This part is the skull of a guide robot: it nods, and everything in the head hangs on it.

Datum: middle of the nod axis, which is x; front -y, z up.
- Drive: servo horn face at x 57, four M3 threads on a 14 mm circle, 3 N m peak.
- Opposite: a 5 x 16 x 5 bearing from x -50 to -45; a fixed yoke arm ends at x -42.
- Display, 121 x 76, back at y -55: M3 at (±54, ±30).
- Camera, same plane: M3 at x ±13, z 51.
- Head shell, same plane: M3 at (±68, ±20), screwed from behind.
- Microphone board, underside at z 88: 2.9 mm screws at x ±18, y -12.
- Depth camera, 60 x 17, seat at y -58, z -50, looking 35 degrees down: M3 at ±22.
- 120 a year, indoors.

Five units face three directions round one axis. In sheet metal that means several brackets and a stack of errors. Printed in PA12 it is one light piece, and the horn and bearing stay in line.

A 3 mm face plate at y -55 carries display, camera and shell. Two cheeks run back from it to the axis, 48 mm high at the plate for stiffness. The horn cheek is 4 mm thick: 3 N m on a 7 mm radius is 107 N a screw, or 9 MPa on the nylon.

The other cheek is 7 mm, with a 5 mm deep pocket and a 2 mm lip behind the bearing. It clears the yoke arm by 1 mm. Printing is too coarse for a bearing, so that seat is milled to 16.05 mm and the ring is glued in.

A shelf with two posts lifts the microphones to z 88. A pad on a rib holds the depth camera at its 35 degrees.

The model, in CadQuery:

```python
"""Head frame."""

import math
import cadquery as cq

HORN_PCD = 14
HORN_FACE = 15
YOKE_X = 42
FACE_Y, FACE_T, FACE_SCREWS = -55, 3, [(x, z) for x in (-68, 68) for z in (-20, 20)]
DISPLAY_HOLES = [(x, z) for x in (-54, 54) for z in (-30, 30)]
CAMERA_Z = 51
SHELF_Z = 67
MIC_Z = 88
MIC_Y = -12
DEPTH_CAMERA, DEPTH_HOLES, DEPTH_AT, DEPTH_DIP = (60, 17, 11), [(-22, 0), (22, 0)], (0, -58, -50), 35  # size, screws, middle of its seat, degrees below level
CLEAR = {3: 3.4, 4: 4.5, 5: 5.5, 6: 6.6, 8: 9}
PILOT, PILOT_DEPTH = 2.3, 12  # for 2.9 thread-forming screws

HORN_X, IDLER_X, CHEEK_T, TILT_SEAT = YOKE_X + HORN_FACE, -YOKE_X - 3, 4, 16.05
MIC_HOLES, CAMERA_HOLES = [(-18, MIC_Y), (18, MIC_Y)], [(-13, CAMERA_Z), (13, CAMERA_Z)]
DEPTH_TURN = math.radians(90 + DEPTH_DIP)
DEPTH_SEAT = cq.Plane(origin=DEPTH_AT, xDir=(1, 0, 0), normal=(0, -math.sin(DEPTH_TURN), math.cos(DEPTH_TURN)))


def make_head_frame():
    back = FACE_Y + FACE_T

    def plate(width, height, radius):
        return (
            cq.Workplane("XZ", origin=(0, back, 0))
            .rect(width, height)
            .extrude(FACE_T)
            .edges("|Y")
            .fillet(radius)
        )

    part = (
        plate(122, 74, 6)
        .union(plate(145, 50, 5))
        .union(cq.Workplane("XZ", origin=(0, back, SHELF_Z / 2)).rect(44, SHELF_Z).extrude(FACE_T))
        .cut(plate(40, 30, 5))
    )
    front = cq.Workplane("XZ", origin=(0, FACE_Y, 0))
    part = part.copyWorkplane(front).pushPoints(FACE_SCREWS + DISPLAY_HOLES + CAMERA_HOLES).hole(CLEAR[3], FACE_T)
    part = part.copyWorkplane(front).pushPoints([(0, CAMERA_Z)]).hole(10, FACE_T)

    for x, thick in ((HORN_X, CHEEK_T), (IDLER_X - 5, 7)):
        cheek = (
            cq.Workplane("YZ", origin=(x, 0, 0))
            .moveTo(0, 14)
            .lineTo(back, 24)
            .lineTo(back, -24)
            .lineTo(0, -14)
            .threePointArc((14, 0), (0, 14))
            .close()
            .extrude(thick)
        )
        part = part.union(cheek)

    shelf = cq.Workplane("XY", origin=(0, (back + 2) / 2, SHELF_Z)).rect(44, 2 - back).extrude(-5)
    seat = cq.Workplane(DEPTH_SEAT).rect(DEPTH_CAMERA[0] - 4, DEPTH_CAMERA[1]).extrude(-FACE_T)
    seat_ends = [DEPTH_SEAT.toWorldCoords((0, v, -1)).toTuple()[1:] for v in (7, -7)]
    rib = (
        cq.Workplane("YZ")
        .polyline([(back, -30), (FACE_Y, -30), (FACE_Y, -40), *seat_ends])
        .close()
        .extrude(15, both=True)
    )
    part = part.union(shelf).union(seat).union(rib)
    part = part.copyWorkplane(cq.Workplane(DEPTH_SEAT)).pushPoints(DEPTH_HOLES).hole(CLEAR[3], FACE_T)

    mic_posts = cq.Workplane("XY", origin=(0, 0, SHELF_Z)).pushPoints(MIC_HOLES).circle(7 / 2).extrude(MIC_Z - SHELF_Z)
    part = (
        part.union(mic_posts)
        .copyWorkplane(cq.Workplane("XY", origin=(0, 0, MIC_Z)))
        .pushPoints(MIC_HOLES)
        .hole(PILOT, PILOT_DEPTH + 1)
    )

    return (
        part.copyWorkplane(cq.Workplane("YZ", origin=(HORN_X + CHEEK_T, 0, 0)))
        .polarArray(HORN_PCD / 2, 0, 360, 4)
        .hole(CLEAR[3], CHEEK_T)
        .copyWorkplane(cq.Workplane("YZ", origin=(IDLER_X, 0, 0)))
        .pushPoints([(0, 0)])
        .hole(TILT_SEAT, 6)
        .copyWorkplane(cq.Workplane("YZ", origin=(IDLER_X + 3, 0, 0)))
        .pushPoints([(0, 0)])
        .hole(13.5, 6)
    )


result = make_head_frame()
```
